A reducer on a palletizing robot's shoulder has to pull a rod, pinned 455 mm behind the shoulder axis and parallel to it, with up to 79 kN. Design the piece between them, 300 a year. Across, count from the reducer's mounting face, outboard positive. The reducer has a Ø284 pilot reaching to -33, a Ø325 flange, 24 M10 screws and a 10 mm pin on a 304 circle; its oil must be kept in, filled and drained here. The rod's eye, 55 mm in radius, spans -32 to +15. Its bearing, 40 mm in bore, lies from -29 to +9 against a 6 mm washer, on a Ø39.98 pin with a Ø47.04 head that enters from outboard. A frame wall stands at +36 and the lower arm's hub at -72, with cables between. At the end of travel an 80 by 50 mm buffer presses on the underside with 44 kN, centred 443 mm behind and 80 mm below the axis.

The pin decides the shape. Held on one side only, it would see 79 kN × 32.5 mm, or about 410 MPa in a 40 mm shaft. Held in a fork it sees about 150. So the arm ends in two prongs, 15 and 14 mm thick at the pin, with the rod's eye between them. The inner bore is 0.04 mm under the pin's size for a press fit, and a circlip groove outside keeps the head in.

A fork, a round hub and a bowed arm in one piece call for a casting; ductile iron takes the reversing pull and the buffer's blows. The arm is 39 mm thick by the hub and swells to 82 across the fork. The hub is a shallow cup: a 7 mm web closes it behind the reducer's pilot and keeps the oil in, leaving 30 mm for cables. Two M10 × 1 ports on opposite sides of the rim fill and drain it. Pilot, screw holes, pin hole and both fork bores are cut from one side, so that they stay true to each other.

CAD program (build123d, mm):

```python
"""Crank. The shoulder axis is x = z = 0, with x ahead, y outboard and z up. The reducer's mounting face is y = 84, and the rod's pin is drawn level with the axis."""

import functools
import math
from collections import namedtuple
from build123d import *

LOWER_ARM = 1040
LEAN = 10
CRANK = 455
ROD_TOP = (LOWER_ARM * math.sin(math.radians(LEAN)), LOWER_ARM * math.cos(math.radians(LEAN)))
DRAFT = 1.1
LEAD_IN = 1
STOCK = 3
Eye = namedtuple("Eye", "x z r")
FRAME_Y = 8
BOSS_R = 163
ROD_NEAR = 52
ROD_COVE = 50
ROD_EYE_FAR = 99
ROD_HOLE = (-123, 911)
ROD_SIDE = [Eye(0, 0, 55), (-191, 361, 90), (-135, 846, ROD_COVE), Eye(*ROD_HOLE, 55), (-62, 938, ROD_COVE), (55, 966, 150), Eye(*ROD_TOP, 54), Eye(35, 1019, 56), (-214, 986, 150), (-301, 346, 170)]
FAR = (0, 1, 0)
AHEAD = (1, 0, 0)


def square_to(point, way):
    """The plane through a point that looks along way; its x is the piece's x where it can be, else y."""
    return Plane(point, x_dir=(0, 1, 0) if abs(Vector(way).X) > 0.01 else (1, 0, 0), z_dir=way)


def grid(point, way, spots):
    return [square_to(point, way).from_local_coords(spot) for spot in spots]


def bolt_circle(point, way, diameter, count, start=0):
    return grid(point, way, [Vector(diameter / 2, 0).rotate(Axis.Z, start + 360 * k / count) for k in range(count)])


def rising(angle):
    """The way that points so many degrees above straight ahead."""
    return Vector(AHEAD).rotate(Axis.Y, -angle)


CRANK_SIDE = [Eye(0, 0, 150), (-150, -62, 14), (-242, -128, 60), Eye(-CRANK, 0, 52), (-262, -238, 160)]  # the arm bows down between the hub and the rod's pin
PITCH = {3: 0.5, 4: 0.7, 5: 0.8, 6: 1, 8: 1.25, 10: 1.5, 12: 1.75, 16: 2}
SLIP = -0.04
SEAT = 0.02
DOWEL_D = 10
DOWEL_L = 24
CASE_D = 284
CASE_FLANGE = 325
CASE_BOLTS = 304
CASE_PILOT_L = 33
CASE_SCREWS = 24
REDUCER_L = 125
CRANK_OIL = (105, 285)
PLUG_L = 8
CHEEK_BACK = 168
HUB_FACE = CHEEK_BACK - REDUCER_L + CASE_PILOT_L
CRANK_HUB_Y = FRAME_Y + HUB_FACE
CRANK_DISC_IN = 42
CRANK_NEAR = 34
CRANK_FAR = 116
CRANK_PARTING = 47
THRUST_FACE, PIN_HEAD_D, CRANK_CLIP = ROD_NEAR - 3, 47, 111  # the washer face on the inner prong; the pin's head, and the circlip outside it
Bearing = namedtuple("Bearing", "bore outside width taper")
ROD_BEARING = Bearing(40, 68, 38, 0)
SetUp = namedtuple("SetUp", "name up cuts")
Spot = namedtuple("Spot", "name at d stock cored", defaults=(STOCK, 0))  # a round face, cleaned down to at
BackSpot = namedtuple("BackSpot", "name at d stock cored")  # the same behind a wall, reached through its bore
Recess = namedtuple("Recess", "name at length width radius stock")  # an oblong face
Spigot = namedtuple("Spigot", "name at d outside height")
Bore = namedtuple("Bore", "name at d depth cored fit", defaults=(0, True))  # a fit is H7 and has a lead-in
Groove = namedtuple("Groove", "name at d width bore")
Drilled = namedtuple("Drilled", "name spots d depth flat", defaults=(False,))
Reamed = namedtuple("Reamed", "name spots d depth")
Tapped = namedtuple("Tapped", "name spots d depth")
Port = namedtuple("Port", "name spots d depth way")  # a thread of 1 mm pitch for a plug or nipple, whose core hole goes on as the way for oil or grease
Sunk = namedtuple("Sunk", "name spots d")


def oil_cuts(y, angles):
    return [SetUp("rim", rising(angle), [Port("oil plug", [Vector(0, y, 0) + rising(angle) * (BOSS_R + 1)], 10, PLUG_L + 3, 30)]) for angle in angles]


def hub_cuts(y, way):
    face = Vector(0, y, 0)
    return [Spot("reducer face", face, CASE_FLANGE + 8, STOCK, CASE_D - 8), Bore("reducer pilot", face, CASE_D, CASE_PILOT_L + 2, CASE_D - 8),
            Tapped("reducer screws", bolt_circle(face, way, CASE_BOLTS, CASE_SCREWS, 7.5), 10, 22), Reamed("dowel", grid(face, way, [(CASE_BOLTS / 2, 0)]), DOWEL_D, DOWEL_L / 2)]


CRANK_OIL_CUTS = oil_cuts(CRANK_HUB_Y - CASE_PILOT_L, CRANK_OIL)
CRANK_CUTS = [
    SetUp("reducer side", FAR, [*hub_cuts(CRANK_HUB_Y, FAR), Bore("pin's head", Vector(-CRANK, CRANK_FAR, 0), PIN_HEAD_D, CRANK_FAR - ROD_EYE_FAR),
                                Groove("circlip groove", Vector(-CRANK, CRANK_CLIP, 0), 49.5, 1.85, PIN_HEAD_D), Spot("washer face", Vector(-CRANK, THRUST_FACE, 0), PIN_HEAD_D - 0.4),
                                Bore("pin's end", Vector(-CRANK, THRUST_FACE, 0), ROD_BEARING.bore + SLIP - SEAT, THRUST_FACE - CRANK_NEAR + 0.5)])]


def contour(corners, inset=0.0, plane=Plane.XZ):
    """The face of an outline, inset all round, on a plane."""
    spots = [Vector(c[0], c[1]) for c in corners]
    wraps = [c.r if isinstance(c, Eye) else 0 for c in corners]
    sides = []
    for k, a in enumerate(spots):
        after = (k + 1) % len(spots)
        run = spots[after] - a
        way = run.normalized().rotate(Axis.Z, math.degrees(math.asin((wraps[k] - wraps[after]) / run.length)))
        sides.append(Vector(way.Y, -way.X))
    arcs = []
    for k, corner in enumerate(corners):
        before, after = sides[k - 1], sides[k]
        turn = math.degrees(math.atan2(before.cross(after).Z, before.dot(after)))
        turn = turn % 360 if wraps[k] else turn
        radius, middle = math.copysign(corner[2], turn), before.rotate(Axis.Z, turn / 2)
        centre = spots[k] if wraps[k] else spots[k] - middle * (radius / math.cos(math.radians(turn / 2)))
        arcs.append([plane.from_local_coords(centre + out * (radius - inset)) for out in (before, middle, after)])
    edges = []
    for arc, following in zip(arcs, arcs[1:] + arcs[:1]):
        edges += [Edge.make_three_point_arc(*arc), Edge.make_line(arc[2], following[0])]
    return Face(Wire(edges))


def drafted(corners, near, parting, far, edge=0):
    """An outline drawn across y from near to far, with draft to both sides of the parting and rounded edges."""
    slope = math.tan(math.radians(DRAFT))
    levels = sorted({near, min(max(parting, near), far), far})
    with BuildPart() as body:
        loft([contour(corners, abs(y - parting) * slope, Plane.XZ.offset(-y)) for y in levels], ruled=True)
        if edge:
            ends = body.faces().filter_by(Plane.XZ)
            fillet([e for end in ends if abs(end.center().Y - parting) > 0.01 for e in end.edges()], edge)
    return body.part


def prism(corners, near, far, edge=0, plane=Plane.XZ):
    """An outline drawn straight from near to far: across y, or along the normal of another plane."""
    if plane == Plane.XZ:
        near, far = -far, -near
    with BuildPart() as body:
        extrude(contour(corners, 0, plane.offset(near)), far - near, dir=plane.z_dir)
        if edge:
            fillet([e for end in body.faces().filter_by(plane) for e in end.edges()], edge)
    return body.part


def boss(x, z, radius, near, parting, far, edge=0):
    """A round boss across y, with draft to both sides of the parting."""
    slope = math.tan(math.radians(DRAFT))
    levels = sorted({near, min(max(parting, near), far), far})
    with BuildPart() as body:
        with BuildSketch(Plane(origin=(x, 0, z))) as half:
            Polygon((0, near), *[(radius - abs(y - parting) * slope, y) for y in levels], (0, far), align=None)
            if edge:
                fillet([v for v in half.vertices() if v.X > 1 and abs(v.Y - parting) > 0.01], edge)
        revolve(axis=Axis((x, 0, z), (0, 1, 0)))
    return body.part


def drum(x, z, radius, near, far):
    """A plain cylinder across y."""
    return Solid.make_cylinder(radius, abs(far - near), Plane((x, min(near, far), z), x_dir=(0, 0, -1), z_dir=(0, 1, 0)))


def oblong(x0, z0, x1, z1, radius):
    return [(x0, z0, radius), (x1, z0, radius), (x1, z1, radius), (x0, z1, radius)]


def creases(part, where):
    """The sharp edges of a part whose middle passes the test where."""
    found = []
    for edge in part.edges():
        middle = edge @ 0.5
        if where(middle):
            faces = [f for f in part.faces() if any(edge.is_same(e) for e in f.edges())]
            if len(faces) == 2 and faces[0].normal_at(middle).get_angle(faces[1].normal_at(middle)) > 8:
                found.append(edge)
    return found


def half_section(outline):
    return Face(Wire.make_polygon([(r, 0, z) for r, z in outline]))


def drill_point(d, angle=140):
    return d / 2 / math.tan(math.radians(angle / 2))


def tap_drill(thread, depth):
    """Diameter and depth of the hole under a thread."""
    return round(thread - PITCH[thread], 1), depth + 2 * PITCH[thread]


def cut_outline(cut):
    """Half the section of what a cut takes away, as (radius, height over its point)."""
    r = cut.d / 2
    match cut:
        case Spot():
            return [(0, 0), (r, 0), (r, cut.stock + 1), (0, cut.stock + 1)]
        case BackSpot():
            return [(0, 0), (r, 0), (r, -cut.stock - 1), (0, -cut.stock - 1)]
        case Spigot():
            return [(r, 0), (cut.outside / 2, 0), (cut.outside / 2, cut.height + 1), (r - 2, cut.height + 1), (r, cut.height - LEAD_IN)]
        case Bore(fit=True):
            return [(0, -cut.depth), (r, -cut.depth), (r, -LEAD_IN), (r + LEAD_IN, 0), (0, 0)]
        case Bore() | Drilled(flat=True):
            return [(0, -cut.depth), (r, -cut.depth), (r, 1), (0, 1)]
        case Groove():
            return [(0, 0), (r, 0), (r, cut.width), (0, cut.width)]
        case Drilled():
            return [(0, -cut.depth - drill_point(cut.d)), (r, -cut.depth), (r, 1), (0, 1)]
        case Reamed():
            return [(0, -cut.depth - 1 - drill_point(cut.d - 0.2)), (r - 0.1, -cut.depth - 1), (r - 0.1, -cut.depth), (r, -cut.depth), (r, 1), (0, 1)]
        case Tapped():
            core, deep = tap_drill(cut.d, cut.depth)
            return [(0, -deep - drill_point(core)), (core / 2, -deep), (core / 2, -cut.depth), (r, -cut.depth), (r, 1), (0, 1)]
        case Port():
            return [(0, -cut.way - drill_point(cut.d - 1, 118)), (r - 0.5, -cut.way), (r - 0.5, -cut.depth), (r, -cut.depth), (r, 1), (0, 1)]
        case Sunk():
            return [(0, -r), (r, 0), (0, 0)]


def removed(setup):
    """The seats, faces and holes of one set-up: a list of solids for each."""
    found = []
    for cut in setup.cuts:
        if isinstance(cut, Recess):
            solid = prism(oblong(-cut.length / 2, -cut.width / 2, cut.length / 2, cut.width / 2, cut.radius), 0, cut.stock + 1, plane=Plane.XY).solid()
        else:
            solid = Solid.revolve(half_section(cut_outline(cut)), 360, Axis.Z)
        found.append([solid.moved(square_to(spot, setup.up).location) for spot in (cut.spots if "spots" in cut._fields else [cut.at])])
    return found


@functools.cache
def crank_outside():
    plan = [(-560, CRANK_NEAR, 5), (-330, CRANK_NEAR, 100), (-230, CRANK_DISC_IN + 1, 100), (200, CRANK_DISC_IN + 1, 5), (200, 82, 5), (-190, 82, 100), (-365, CRANK_FAR, 100), (-560, CRANK_FAR, 5)]
    with BuildPart() as crank:
        add(drafted(CRANK_SIDE, 10, CRANK_PARTING, CRANK_FAR + 10))
        add(prism(plan, -300, 200, plane=Plane.XY), mode=Mode.INTERSECT)
        fillet(creases(crank.part, lambda p: True), 5)
        add(boss(0, 0, BOSS_R + 1, CRANK_DISC_IN, CRANK_PARTING, CRANK_HUB_Y + STOCK))
        add(boss(0, 0, CASE_D / 2 - 2.5, CRANK_HUB_Y - CASE_PILOT_L - 2, 100, 100), mode=Mode.SUBTRACT)
    return crank.part


@functools.cache
def crank_casting():
    fork = [Eye(-CRANK, 0, ROD_SIDE[0].r + 5), (-308, 148, 10), (-660, 148, 10), (-611, -139, 10)]  # the rear rod swings here
    with BuildPart() as crank:
        add(crank_outside())
        add(prism(fork, THRUST_FACE - 1, ROD_EYE_FAR + 3, 4), mode=Mode.SUBTRACT)
        add(drum(-CRANK, 0, PIN_HEAD_D / 2 - 0.5, CRANK_DISC_IN, THRUST_FACE + STOCK))
    return crank.part


blank = crank_casting()
setups = CRANK_CUTS + CRANK_OIL_CUTS

with BuildPart() as piece:
    add(blank)
    for setup in setups:
        for feature in removed(setup):
            add(feature, mode=Mode.SUBTRACT)

result = piece.part
```
